- Holds the free end of a robot's brush roller; the user lifts it out with the roller to remove hair.
- Datum: the roller's end face, z 0, on its axis; outward is negative.
- In the roller: a ball bearing, 8 mm bore, z 0 to 5, which turns with it on the outside. The roller's end is 25.6 mm across.
- In the housing: a wall about 1.5 mm thick at z −10, with a notch open downward, 12.1 to 12.3 mm wide, its roof 6.05 mm above the axis.
- A removable guard supports it from below, 6.1 mm under the axis, z −5 to −11, and stops it at z −11.2.
- Must not turn. About 7 N sideways in a jam; hair, grit, damp.
- Production: 100,000 a year.

A square block in the notch cannot turn and needs no screw, so the cap drops out as soon as the guard is off. Acetal slides into the notch easily and is not troubled by damp. It is moulded, parted at its disc.

The block is 12 mm square at its root and tapers slightly outward. That leaves about 0.12 mm of play on each side in the notch at least, and little enough for the roller to run true. It ends at z −11, 0.2 mm short of the guard's stop.

A journal 8.04 mm across presses into the bearing, so cap and roller stay together when they are lifted out. A small shoulder bears on the inner ring only.

Between journal and block stands a disc 22.8 mm across. It covers most of the roller's end at 0.5 mm distance and keeps hair from the bearing. Block and journal are hollow, with walls of about 2 mm, so that they cool without sinks.

The part in CadQuery (millimetres):

```python
"""End cap."""

import cadquery as cq

DRAFT = 0.6

# drawn from the roller's end
cap = (
    cq.Workplane("XZ")
    .polyline([(0, 5), (3.7, 5), (4.02, 4.6), (4.02, 0), (5, 0), (5, -0.5), (11.4, -0.5), (11.4, -2.3), (0, -2.3)])
    .close()
    .revolve(360, (0, 0, 0), (0, 1, 0))
)

plug = (
    cq.Workplane("XY", origin=(0, 0, -2.3))
    .placeSketch(cq.Sketch().rect(12, 12).vertices().fillet(1))
    .extrude(-8.7, taper=DRAFT)
)
pocket = (
    cq.Workplane("XY", origin=(0, 0, -11))
    .placeSketch(cq.Sketch().rect(8, 8).vertices().fillet(1))
    .extrude(8.7, taper=DRAFT)
)
bore = cq.Workplane("XY", origin=(0, 0, -2.3)).circle(4 / 2).extrude(5.3, taper=DRAFT)

result = cap.union(plug).cut(pocket).cut(bore)
```
